A loaded steel roller, 130 mm in diameter with a 500 mm crown, rolls to and fro in the head of a foundry manipulator and needs a running surface on the left side. The surface sits on a 20 mm wide ledge with three M6 threads on its centre line, at 0, 50 and 515 mm from the rear one. The roller's contact travels from 75 to 495 mm on that scale and presses with up to 20 kN when the load hangs to one side. Its tread reaches from 13.5 mm inboard to 15 mm outboard of the screw line, and a flange 10 mm deep runs directly inboard of the tread and must be guided with 0.5 mm of play. Stops stand at -20 and 590 mm. The air is dusty; 40 are needed a year.

The contact decides the material. Under 20 kN this roller touches an ellipse of about 10.6 by 2.8 mm, so the peak pressure is 1.5 × 20,000 / (π × 5.3 × 1.4), or 1.3 GPa. Soft steel would dent, so I take C45 bar and induction-harden the top. Hardening bends the bar, and both faces are ground afterwards.

The bar is 35 wide, 14 thick and 601 long. Its inner edge lies 13 mm from the screw line and guides the flange with the 0.5 mm asked for. The 14 mm thickness keeps the 10 mm flange above the ledge's level. The outer edge runs 7 mm past the tread.

Counterbores sink the M6 heads 1 mm below the surface. They lie in the tread's path, but the contact stops 13 mm short of the front one's edge and 18 mm short of the nearest rear one. The roller never crosses a hole.

CAD program (CadQuery, mm):

```python
"""Left track. x = 0 is the screws' line, and +X points inboard. +Y points to the rear; the rear screw is at y = 185. z = 0 is the underside."""

import cadquery as cq

CLEAR = {4: 4.5, 5: 5.5, 6: 6.6, 8: 9, 10: 11, 12: 13.5, 16: 17.5, 20: 22, 24: 26}  # ISO 273 medium
ROLLER_REAR = 110
FLOOR_FRONT = -345
SIDE_X = 148
SIDE_T = 12
SIDE_OUT = SIDE_X + SIDE_T
POST_W = 60
NOSE_Y = FLOOR_FRONT - POST_W
ROLLER_D = 130
TRACK_W, TRACK_T, TRACK_SCREWS, LEDGE = 35, 14, (-330, 135, 185), 20
LEDGE_X = SIDE_X - LEDGE / 2
BUFFER_H = 30
STOP_POST_Y = ROLLER_REAR + ROLLER_D / 2 + BUFFER_H


def counterbored(body, d, points):
    """For a socket cap screw, its head 1 below the face."""
    head = {6: 11, 8: 15, 10: 18}[d]
    return (
        body.faces(">Z")
        .workplane(origin=(0, 0, 0))
        .pushPoints(points)
        .cboreHole(CLEAR[d], head, d + 1)
    )


TRACK_END = STOP_POST_Y - 8
hand = -1

bar = cq.Workplane("XY", origin=(hand * (SIDE_OUT - TRACK_W / 2 - LEDGE_X), NOSE_Y + 1, 0)).box(
    TRACK_W, TRACK_END - NOSE_Y - 1, TRACK_T, centered=(True, False, False)
)
bar = counterbored(bar, 6, [(0, y) for y in TRACK_SCREWS])

result = bar
```
